Between a robot's hood and its lifting deck a bellows closes the gap. It clips onto the upper edge of an upright collar, which is your part. Two identical pieces, turned half round from each other, make one collar: 600 a year.

Origin: the robot's centre, on the hood's top face. For the front piece:
- The deck's underside is 60 mm up when lowered and 120 mm when raised. The folded bellows needs 27 mm and grips a 2 mm edge.
- M4 threads in the hood lie at (±130, −345) and (±256, −150).
- A light bar's back is at y = −358.
- A scanner has its axis at (−271, −371) and looks out between 6 and 20 mm up. It needs a clear view over 270°, all but the quarter toward the centre. The opening round it reaches 54 mm from its axis toward the centre.

The collar carries only the bellows.

The height follows from the lowered deck: 60 − 27 = 33 mm. With so little load, 2 mm 5052 sheet is enough, and it is also the edge that the bellows grips. Each half is laser-cut flat and bent on the brake.

The front face stands at y = −357, 1 mm behind the light bar, and the sides at x = ±268. Both lie behind the scanner's axis, so its 270° stay free. At the scanner the corner is cut off by 63 mm. The slanted face is then 57 mm from the axis, just past the opening. The other corner is cut by 35 mm. Each cut turns a right angle into two 45° bends.

Four tabs, 24 mm wide, fold inward at the foot and carry 4.5 mm holes over the threads. Reliefs of 2 mm beside them let the tabs bend without tearing the wall. The half ends 0.5 mm short of the middle, which leaves a 1 mm seam.

The model, in CadQuery:

```python
"""Neck."""

import math
import cadquery as cq

SIDES = (1, -1)  # right, left
WALL_T = 2
SEAM_GAP = 1
NECK_X, NECK_Y, NECK_CUTS = 268, 357, (63, 35)  # corners cut at the scanner and opposite it
NECK_H, NECK_R, TAB_W, TAB_L, TAB_HOLE, RELIEF = 33, 2, 24, 19, 12, 2
NECK_TAB_X, NECK_TAB_Y = 130, 150
CLEAR = {3: 3.4, 4: 4.5, 5: 5.5, 6: 6.6, 8: 9}  # clearance holes, ISO 273
NECK_SCREWS = [(s * NECK_TAB_X, TAB_HOLE - NECK_Y) for s in SIDES] + [(s * (NECK_X - TAB_HOLE), -NECK_TAB_Y) for s in SIDES]


def neck_block(inset, radius):
    """The neck's front half up to the seam, filled, that far inside its outer face."""
    x, y, slant = NECK_X - inset, NECK_Y - inset, inset * (2 - math.sqrt(2))
    big, small = (cut - slant for cut in NECK_CUTS)
    front = [(-x, big - y), (big - x, -y), (x - small, -y), (x, small - y)]
    seam = [(x, -SEAM_GAP / 2), (-x, -SEAM_GAP / 2)]
    return (
        cq.Workplane("XY")
        .polyline(front + seam)
        .close()
        .extrude(NECK_H)
        .edges("|Z and (not >Y)")
        .fillet(radius)
    )


def bent_tab(root):
    """A tab bent at one thickness of radius: its heel at the root, reach along x, leg along y."""
    return (
        cq.Workplane(root)
        .moveTo(2 * WALL_T, 0)
        .lineTo(TAB_L, 0)
        .lineTo(TAB_L, WALL_T)
        .lineTo(2 * WALL_T, WALL_T)
        .tangentArcPoint((WALL_T, 2 * WALL_T), relative=False)
        .lineTo(WALL_T, outer + RELIEF)
        .lineTo(0, outer + RELIEF)
        .lineTo(0, 2 * WALL_T)
        .tangentArcPoint((2 * WALL_T, 0), relative=False)
        .close()
        .extrude(TAB_W / 2, both=True)
    )


outer = NECK_R + WALL_T
roots = [cq.Plane((s * NECK_TAB_X, -NECK_Y, 0), (0, 1, 0), (1, 0, 0)) for s in SIDES] + [cq.Plane((s * NECK_X, -NECK_TAB_Y, 0), (-s, 0, 0), (0, s, 0)) for s in SIDES]

neck = neck_block(0, outer).cut(neck_block(WALL_T, NECK_R))
for root in roots:
    relief = cq.Workplane(root).box(4 * WALL_T, 2 * (outer + RELIEF), TAB_W + 2 * RELIEF)
    neck = neck.cut(relief).union(bent_tab(root))
neck = neck.cut(cq.Workplane("XY").pushPoints(NECK_SCREWS).circle(CLEAR[4] / 2).extrude(WALL_T))

result = neck
```
